A vehicle charges by backing onto two sprung contacts. This part carries its two copper contact pads and insulates them from an aluminium body.

- It stands on a shelf 126 mm above the floor, which has two M3 threads, 140 mm apart and 19 mm inside the body's rearmost line.
- It shows through a body window about 125 mm wide, 133 to 164 mm above the floor.
- Pads: 40 × 24 × 5 mm with 3 mm corners, centres 52 mm apart and 148.5 mm above the floor. Half their thickness stands proud of the part's outer face, which lies on the rearmost line.
- Behind each pad a copper sleeve, 10 mm in diameter and 19.8 mm long under its flange, leads to the cable. The screw's force must go through the sleeve, not this part.
- 48 V, 15 A; 50 N on each pad.
- 200 a year.

It must insulate, and its pockets and bores run in from the outer face but its foot's holes from above, so I print it in PA12 powder: no tool, and no supports to remove.

The body is 124 × 29 mm, 1 mm clear of the window at top and bottom, and 22 mm deep. Pockets 2.5 mm deep hold the pads against turning and leave half of each proud. They have 0.3 mm of play on every side. Between the pads 12 mm stay free.

Behind a pocket 19.5 mm of nylon remain. The sleeve is 19.8 mm long, so the screw clamps copper on copper and the plastic can't creep and loosen the joint. The sleeves' bores are 10.5 mm.

A riser, 8 mm high, lifts the body from the shelf to the window. The foot is 152 mm wide and 5 mm thick, with its 3.4 mm holes outside the body, where a key reaches the screws from above.

The part in build123d (millimetres):

```python
"""Charge block. The shelf's top is z = 0; the outer face looks to -y and lies at y = -500, the body's rearmost line.

The DEPTH names come from a camera elsewhere on the vehicle, which has the same width, height and screw places.
"""

from build123d import *

LENGTH = 1000
SHELL_T = 3
SLOT_Z = 77
SLOT_H = 46
WINDOW_Z = (133, 164)
CHARGE_DEPTH, CHARGE_PAD, CHARGE_PAD_X = 22, (40, 24, 5), 26
PAD_FLOAT = 0.3  # the sleeve is so much longer than the block is thick behind a pocket, so that no plastic is clamped
PAD_SLEEVE = (10, CHARGE_DEPTH - CHARGE_PAD[2] / 2 + PAD_FLOAT)
DEPTH_CAMERA = (124, 26, 29)
DEPTH_SCREWS = (70, -481)
DEPTH_FOOT = 5
CLEAR = {3: 3.4, 4: 4.5, 5: 5.5, 6: 6.6, 8: 9, 10: 11}
UP = (Align.CENTER, Align.CENTER, Align.MIN)
SIDES = (1, -1)


def facing(origin, z_dir, x_dir):
    return Location(Plane(origin, x_dir=x_dir, z_dir=z_dir))


DEPTH_CAMERA_SCREWS = [(side * DEPTH_SCREWS[0], DEPTH_SCREWS[1]) for side in SIDES]
CHARGE_PADS = [(side * CHARGE_PAD_X, sum(WINDOW_Z) / 2) for side in SIDES]

width, _, height = DEPTH_CAMERA
roof = SLOT_Z + SLOT_H + SHELL_T
face, rise = facing((0, -LENGTH / 2, -roof), (0, -1, 0), (1, 0, 0)), WINDOW_Z[0] + 1 - roof
with BuildPart() as block:
    with Locations((0, (CHARGE_DEPTH - LENGTH) / 2, rise)):
        Box(width, CHARGE_DEPTH, height, align=UP)
    with Locations((0, DEPTH_SCREWS[1])):
        Box(2 * DEPTH_SCREWS[0] + 12, 14, DEPTH_FOOT, align=UP)
        Box(width, 14, rise, align=UP)
    with BuildSketch(face):
        with Locations(*CHARGE_PADS):
            RectangleRounded(CHARGE_PAD[0] + 0.6, CHARGE_PAD[1] + 0.6, 3)
    extrude(amount=-CHARGE_PAD[2] / 2, mode=Mode.SUBTRACT)
    with Locations(*[face * Pos(*point) for point in CHARGE_PADS]):
        Hole(PAD_SLEEVE[0] / 2 + 0.25)
    with Locations(*DEPTH_CAMERA_SCREWS):
        Hole(CLEAR[3] / 2)

result = block.part
```
